In a micro servo, this double gear shares a fixed Ø0.6 steel pin with a gear that spins ten times faster just below it. Heights z in mm from the frame face.

- The fast gear: tip Ø4.12, top at z 0.65, 9,230 rpm. Friction against it must stay low.
- Driven by a PA6 pinion 4.5 mm away: 12 teeth, module 0.18, 20°, shift +0.4, tip Ø2.67, up to z 2.0. Ratio 3.17:1.
- Drives a PBT wheel on the same axis as that pinion: 27 teeth, module 0.25, shift −0.4, tip Ø7.04, z 2.05 to 3.45. Ratio 3:1.
- A boss at z 3.6 limits it above; side walls stand 7.3 mm apart.
- At stall it receives 7.2 mN m and pushes the PBT wheel with 5.9 N.
- 50,000 wanted each year.

The tooth load settles the material. With 5.9 N on 1.4 mm of face at module 0.25, the pinion's roots see 5.9 / (1.4 x 0.25 x 0.35) = 48 MPa. I choose PA6 with 30% glass, injection moulded, against a PBT mate.

The wheel has 38 teeth and is 7.06 mm across, which leaves 0.12 mm to each wall before draft. It lies from z 0.7 to 1.8, and the 9-tooth pinion continues to z 3.5, past both faces of its mate.

The fast gear below calls for a small contact. A ring-shaped recess, 0.3 mm deep and from 0.8 to 2.25 mm radius, clears that gear's whole rim. Only the hub can rest on it, close to the axis, where the rubbing speed is lowest. The gate lies in the same recess and needs no pocket. The bore is 0.63 mm, with a lead-in at the bottom.

CAD program (build123d, mm):

```python
"""Gear 3."""

from math import acos, cos, degrees, pi, radians, sin, tan
from build123d import *

STAGES = [(0.15, 10, 26, 1.91, 4.12), (0.18, 12, 38, 2.67, 7.06), (0.18, 12, 38, 2.67, 7.06), (0.25, 9, 27, 2.93, 7.04), (0.3, 8, 22, 3.2, 6.94)]
PRESSURE_ANGLE, SHIFT, BACKLASH = 20, 0.4, 0.02  # pinions are shifted out and wheels in; the bores' play adds to the backlash
PINION_ROOT, WHEEL_ROOT, TIP_CLEARANCE = 1.0, 0.9, 0.25  # width of a tooth gap at its foot, and room under the mate's tip, in modules
CENTRES = [module * (pinion + wheel) / 2 for module, pinion, wheel, *_ in STAGES]
PIN_A_D = 0.6
PIN_B_D = 0.8
RUN_PLAY = 0.03
FACE_GAP = 0.05
WHEEL_3 = (0.7, 1.8)
WHEEL_4 = (2.05, 3.45)
GEAR_3_TOP = WHEEL_4[1] + FACE_GAP
GEAR_3_RECESS = (0.8, 2.25)  # inner and outer radius; only the hub bears on the fast gear below
LEAD_IN = 0.1
LEAD_IN_DEPTH = 0.3
GATE_POCKET_D = 0.9
GATE_POCKET_DEPTH = 0.3
GEAR_PIN_D = {1: PIN_A_D, 2: PIN_B_D, 3: PIN_A_D, 4: PIN_B_D}
GATE_R = {1: 1.0, 2: 2.0, 3: 1.8, 4: 2.0, "output": 2.1}
UP = (Align.CENTER, Align.CENTER, Align.MIN)


def level(z):
    return Plane.XY.offset(z)


def polar(radius, angle):
    return radius * cos(radians(angle)), radius * sin(radians(angle))


def gear_outline(module, teeth, shift, tip_r, root_r, root_gap):
    """Involute teeth that flare into round roots, one tooth on +x."""
    alpha = radians(PRESSURE_ANGLE)
    base_r = module * teeth / 2 * cos(alpha)
    foot_r, flank_r, step = root_r + module / 4, max(base_r, root_r + module / 2), 360 / teeth
    foot = step / 2 - degrees(root_gap * module / 2 / foot_r)
    radii = [flank_r + (tip_r - flank_r) * (k / 4) ** 1.5 for k in range(5)]

    def half(radius):
        slope = acos(min(base_r / radius, 1))
        return degrees((pi / 2 + 2 * shift * tan(alpha) - BACKLASH / module / 2) / teeth + tan(alpha) - alpha - tan(slope) + slope)

    with BuildSketch(mode=Mode.PRIVATE) as outline:
        with BuildLine():
            for k in range(teeth):
                at = k * step
                for side in (-1, 1):
                    flank = [polar(r, at + side * half(r)) for r in radii]
                    Line(polar(foot_r, at + side * foot), flank[0])
                    ThreePointArc(*flank[:3])
                    ThreePointArc(*flank[2:])
                Line(polar(tip_r, at - half(tip_r)), polar(tip_r, at + half(tip_r)))
                ThreePointArc(polar(foot_r, at + foot), polar(root_r, at + step / 2), polar(foot_r, at + step - foot))
        make_face()
    return outline.sketch


def pinion_outline(stage):
    module, teeth, _, tip_d, mate_d = STAGES[stage]
    return gear_outline(module, teeth, SHIFT, tip_d / 2, CENTRES[stage] - mate_d / 2 - TIP_CLEARANCE * module, PINION_ROOT)


def wheel_outline(stage):
    module, _, teeth, mate_d, tip_d = STAGES[stage]
    return gear_outline(module, teeth, -SHIFT, tip_d / 2, CENTRES[stage] - mate_d / 2 - TIP_CLEARANCE * module, WHEEL_ROOT)


number = 3
wheel = WHEEL_3
pinion = (WHEEL_3[1], GEAR_3_TOP)
collar = None
recess = GEAR_3_RECESS

stage = number - 1
low, high = min(*wheel, *pinion), max(*wheel, *pinion)
bore_r = (GEAR_PIN_D[number] + RUN_PLAY) / 2
with BuildPart() as gear:
    extrude(level(wheel[0]) * wheel_outline(stage), wheel[1] - wheel[0], dir=(0, 0, 1))
    extrude(level(pinion[0]) * pinion_outline(stage + 1), pinion[1] - pinion[0], dir=(0, 0, 1))
    if collar:
        with Locations((0, 0, wheel[1])):
            Cylinder(collar[0] / 2, collar[1] - wheel[1], align=UP)
    with Locations((0, 0, low)):
        Cylinder(bore_r, high - low, align=UP, mode=Mode.SUBTRACT)
        Cone(bore_r + LEAD_IN, bore_r, LEAD_IN_DEPTH, align=UP, mode=Mode.SUBTRACT)
    # the gate lies in the recess, or in a pocket of its own
    free_face = low if wheel[0] == low else high
    if recess:
        with BuildSketch(level(free_face)):
            Circle(recess[1])
            Circle(recess[0], mode=Mode.SUBTRACT)
        extrude(amount=GATE_POCKET_DEPTH, mode=Mode.SUBTRACT)
    else:
        with Locations((GATE_R[number], 0, free_face)):
            Cylinder(GATE_POCKET_D / 2, 2 * GATE_POCKET_DEPTH, mode=Mode.SUBTRACT)

result = gear.part
```
